The handle of a bench shear is a painted steel flat bar, 38 x 10 mm with 2 mm corner radii, sawn square at the end. Give the hand something better to hold.

Datum is the bar's end. The last 200 mm of the bar is free, and nothing else comes near it.

The user pulls across the bar's narrow edge with up to 800 N, sometimes with both hands, and lifts the handle again after each stroke. The part must not slide off or turn, and it should go on without tools or glue. The sawn end must be covered. Hands and gloves are oily, and cutting oil gets everywhere. One for each shear, 2,000 shears a year.

Oil rules out natural rubber, so this is a black NBR sleeve. At 2,000 a year a mould is justified. It closes in two halves round a flat core, which draws out of the open end.

The bore is 36.8 x 8.8 mm, 0.6 mm smaller on each side than the bar. The stretch holds the grip on, and the flat section stops it turning. It is 156 mm long, enough for one broad hand and most of a second.

The outside is 43 x 15 mm, which leaves walls of 3.1 mm before stretching. A 2.5 mm end wall covers the sawn bar, with its outer edge rounded by 3.5 mm. At the mouth a bead, 7 mm long and 0.8 mm proud, stiffens the rim that is pulled over the bar.

Both broad faces carry a diamond tread, 0.5 mm high at a pitch of 6 mm, for oily hands. The studs have 45 degree flanks and face the mould's pull, so they release cleanly.

The part in CadQuery (millimetres):

```python
"""Grip. Its open mouth is y = 0; the bar's end, the brief's datum, comes to y = 153.5."""

import math

import cadquery as cq

HANDLE_W, HANDLE_R = 38, 2
HANDLE_T = 10
GRIP_L, GRIP_WALL = 156, 2.5
GRIP_STRETCH = 0.6  # a side
GRIP_BEAD, GRIP_BEAD_L = 0.8, 7
TREAD_PITCH, TREAD_SIDE, TREAD_H, TREAD_COLUMNS, TREAD_ROWS = 6, 2.6, 0.5, 6, 23


def rounded_bar(width, thickness, radius, length):
    return cq.Workplane("XZ").rect(width, thickness).extrude(-length).edges("|Y").fillet(radius)


def grip_bore():
    return rounded_bar(HANDLE_W - 2 * GRIP_STRETCH, HANDLE_T - 2 * GRIP_STRETCH, HANDLE_R, GRIP_L - GRIP_WALL)


width, thickness, radius = HANDLE_W + 2 * GRIP_WALL, HANDLE_T + 2 * GRIP_WALL, HANDLE_R + GRIP_WALL
bead = rounded_bar(width + 2 * GRIP_BEAD, thickness + 2 * GRIP_BEAD, radius + GRIP_BEAD, GRIP_BEAD_L)
grip = (
    rounded_bar(width, thickness, radius, GRIP_L)
    .faces(">Y").edges().fillet(GRIP_WALL + 1)
    .union(bead)
    .faces("<Y").edges().fillet(GRIP_BEAD)
    .cut(grip_bore())
)

middle = (GRIP_L + GRIP_BEAD_L - GRIP_WALL) / 2
stud_diagonal = TREAD_SIDE * math.sqrt(2)
tread = (
    cq.Workplane("XY", origin=(0, middle, thickness / 2))
    .rarray(TREAD_PITCH, TREAD_PITCH, TREAD_COLUMNS, TREAD_ROWS)
    .polygon(4, stud_diagonal)
    .rarray(TREAD_PITCH, TREAD_PITCH, TREAD_COLUMNS - 1, TREAD_ROWS - 1)
    .polygon(4, stud_diagonal)
    .extrude(TREAD_H, taper=45)
)

result = grip.union(tread).union(tread.mirror("XY"))
```
